The middle stage of a telescopic column on a mobile X-ray unit; 150 a year. Heights are from its lower end.

- It slides 834 over a fixed profile, 118 x 90, and a sleeve, 146 x 118 inside and 236 long, slides 602 along its outside. Guide pads, 3.9 high including a 0.5 shim under each that sets its play, run in both gaps.
- It carries eight of the inner pads near its lower end, two on each face, with pegs for 8.5 holes.
- Behind it stands the sleeve's ball screw. Its lower block, 24 high, needs two M5 threads at height 140, 42 apart. Its upper block, and a plate that closes the top, are held by M5 screws 7 below the upper end.
- A stop plate inside the rear wall hangs on two 6 mm pins, 30 apart at height 91, and takes 3.2 kN.
- The arm brings 350 N m.
- It may be at most 1,100 long.

Pads must slide on straight, hard faces over the whole length, which an anodised 6061 extrusion gives as delivered. It is sawn and drilled in a jig.

The section is 138 x 110 with 6 mm walls. That leaves 4 to the profile inside and 4 to the sleeve outside, so pads of 3.9 run with 0.1 of play. An extrusion's faces may lie some tenths off, so the shims under the pads are chosen to suit. Bending hardly matters: 350 N m on a modulus of about 105,000 mm³ is 3 MPa. The wall is there for the threads, the pegs and the pins, which bear on it with 1,600 / (6 x 6) = 44 MPa on average. The stop plate is 3 thick, so it pushes 1.5 off the wall, 4.5 from the wall's middle, and tilts the pins: that adds up to 6 x 1,600 x 4.5 / (6 x 6²) = 200 MPa at the wall's inner face. 6061-T6 bears these 244, since it yields under a pin only at about 380.

The sleeve sweeps 602 + 236 = 838. With 154 below for the screw's lower block and 29 above for the upper one, the length is 1,021.

The pegs' holes lie low, 18.5 and 22 from the lower end, since every millimetre there adds to the guided length at full height. The front screws at the top are countersunk.

The part in CadQuery (millimetres):

```python
"""Moving section. z is the height above the ground, and the part's lower end lies at z = 627; its rear faces -x."""

import cadquery as cq

WALL = 6
MOVING = (69, 55, 14)
FIXED_TOP = 1144
MOVING_Z = 627
MOVING_TOP = 1648
PAD_X, PAD_Y, PAD_END, THRUST_PAD_END, PEG_D = 37, 19, 22, 18.5, 8.5
CARRIAGE_NUT_Z = 1500
NUT_LS = (68, 82)
PLATE_DOWN = 14
BLOCK_H = 24
BLOCK_SCREW_Y = 21
LIFT_RANGE = [-489, 345]
CARRIAGE_RANGE = [-579, 23]
BUFFER_SPACER = (18, 28, 55)
CARRIAGE_BUFFER_H = 10
LIFT_STOP = (50, 20, 3)
LIFT_STOP_PINS = [(-15, 0), (15, 0)]
STOP_BUFFER_H = 12
BLOCK_ZS = (CARRIAGE_NUT_Z - NUT_LS[1] + CARRIAGE_RANGE[0] - BUFFER_SPACER[2] - CARRIAGE_BUFFER_H - BLOCK_H, MOVING_TOP - BLOCK_H)
CLEAR = {3: 3.4, 4: 4.5, 5: 5.5, 6: 6.6, 8: 9, 10: 11, 12: 13.5}


def end(x, out):
    """The plane at x whose normal is out along x; v is z."""
    return cq.Workplane(cq.Plane((x, 0, 0), (0, out, 0), (out, 0, 0)))


def flank(y, out):
    """The plane at y whose normal is out along y; v is z."""
    return cq.Workplane(cq.Plane((0, y, 0), (-out, 0, 0), (0, out, 0)))


def column_section(size, start, stop, grooves=()):
    """A hollow extrusion with fine grooves along its sides."""
    length, width, r = 2 * size[0], 2 * size[1], size[2]
    base = cq.Workplane("XY", origin=(0, 0, start))
    bore = base.rect(length - 2 * WALL, width - 2 * WALL).extrude(stop - start).edges("|Z").fillet(r - WALL)
    column = base.rect(length, width).extrude(stop - start).edges("|Z").fillet(r).cut(bore)
    for x in grooves:
        for s in (-1, 1):
            groove = [(x - 2, s * (size[1] + 1)), (x, s * (size[1] - 1)), (x + 2, s * (size[1] + 1))]
            column = column.cut(base.polyline(groove).close().extrude(stop - start))
    return column


BLOCK_SCREWS = [[(y, z + BLOCK_H - PLATE_DOWN / 2) for y in (-BLOCK_SCREW_Y, BLOCK_SCREW_Y)] for z in BLOCK_ZS]
UPPER_STOP_Z = FIXED_TOP - 49
LOWER_STOP_Z = UPPER_STOP_Z - LIFT_STOP[1] - STOP_BUFFER_H - LIFT_RANGE[1]
if LIFT_RANGE[0] < 0:
    LOWER_STOP_Z = UPPER_STOP_Z - LIFT_STOP[1] - STOP_BUFFER_H - LIFT_RANGE[1]


def make_moving_section():
    rear, front = end(-MOVING[0], -1), end(MOVING[0], 1)
    side_pads = [(x, MOVING_Z + PAD_END) for x in (-PAD_X, PAD_X)]
    face_pads = [(y, MOVING_Z + THRUST_PAD_END) for y in (-PAD_Y, PAD_Y)]
    stop_pins = [(y, LOWER_STOP_Z + z) for y, z in LIFT_STOP_PINS]

    section = column_section(MOVING, MOVING_Z, MOVING_TOP, (-16, 17))
    for s in (-1, 1):
        section = section.copyWorkplane(flank(s * MOVING[1], s)).pushPoints(side_pads).hole(PEG_D, WALL)
        section = section.copyWorkplane(end(s * MOVING[0], s)).pushPoints(face_pads).hole(PEG_D, WALL)
    return (
        section.copyWorkplane(rear)
        .pushPoints(BLOCK_SCREWS[0]).hole(5, WALL)
        .copyWorkplane(rear)
        .pushPoints(stop_pins).hole(5.98, WALL)
        .copyWorkplane(rear)
        .pushPoints(BLOCK_SCREWS[1]).hole(CLEAR[5], WALL)
        .copyWorkplane(front)
        .pushPoints(BLOCK_SCREWS[1]).cskHole(CLEAR[5], 11.3, 90, WALL)
    )


result = make_moving_section()
```
